This part closes the root of a model telescope and passes its bending moment, about 75 N m, from a sheet-metal neck cone into the tube. Measure from its rear face and the tube's axis. The cone's flat top, open inside 56 mm radius, lies on the rear face and is held by eight M6 screws on 100 mm radius, the first at 22.5°. The tube has a 112.5 mm bore radius and takes eight radial M3 screws, the first at 0°, 5 mm ahead of the rear face. On the front sits a hub with a 98 mm flange and a 66 mm spigot 3 mm long, held from behind by four M5 screws on 42 mm radius at 45°. It works indoors, should be light, and two are needed a year.

Three neighbours meet here, so I make one flat plate that takes threads in its face and its edge. It is laser-cut from 8 mm 6061-T6, then drilled and tapped. The thickness leaves 3 mm in front of the M3 screws' centreline and gives the M6 screws 8 mm of thread. The worst M6 screw sees only 2 × 75 / (8 × 0.1) = 188 N.

The outside radius is 112.3 mm, 0.2 mm inside the bore, which leaves room for adhesive. The centre hole is 66.4 mm, so a laser-cut edge still lets the hub's spigot in.

Eight 40 mm windows on 76 mm radius save weight. They stand in line with the M3 screws, whose drilled holes end 6.5 mm short of them, and the M6 threads fall between them. Spokes of 18 mm remain. The windows start at 56 mm radius, clear of the hub's flange.

The part in CadQuery (millimetres):

```python
"""Root plate. Closes the telescope's root and takes the neck cone's screws."""

import cadquery as cq

HUB_PILOT_D = 66
HUB_SCREW_R = 42
CUT_PLAY = 0.2
DISC_R = 112.3
ROOT_PLATE_T, ROOT_BOLT_R, ROOT_BOLTS = 8, 100, 8
ROOT_R = 114
CLEAR = {2.9: 3.2, 3: 3.4, 4: 4.5, 5: 5.5, 6: 6.6, 8: 8.5}
PITCHES = {3: 0.5, 4: 0.7, 5: 0.8, 6: 1, 8: 1.25}


def around(count, first=0):
    return [first + k * 360 / count for k in range(count)]


def tapped(plane, d, depth):
    """Blind threads, drilled three pitches deeper."""
    return (
        plane.circle(d / 2)
        .extrude(-depth)
        .union(plane.circle((d - PITCHES[d]) / 2).extrude(-(depth + 3 * PITCHES[d])))
    )


ROOT_SCREW_DEPTH = 10

plate = (
    cq.Workplane("XY")
    .circle(DISC_R)
    .circle(HUB_PILOT_D / 2 + CUT_PLAY)
    .polarArray(76, 0, 360, ROOT_BOLTS)
    .circle(20)
    .polarArray(HUB_SCREW_R, 45, 360, 4)
    .circle(CLEAR[5] / 2)
    .polarArray(ROOT_BOLT_R, 22.5, 360, ROOT_BOLTS)
    .circle(6 / 2)
    .extrude(ROOT_PLATE_T)
)

root_screw = tapped(
    cq.Workplane("YZ", origin=(ROOT_R, 0, ROOT_PLATE_T / 2 + 1)), 3, ROOT_SCREW_DEPTH
)
for angle in around(8):
    plate = plate.cut(root_screw.rotate((0, 0, 0), (0, 0, 1), angle))

result = plate
```
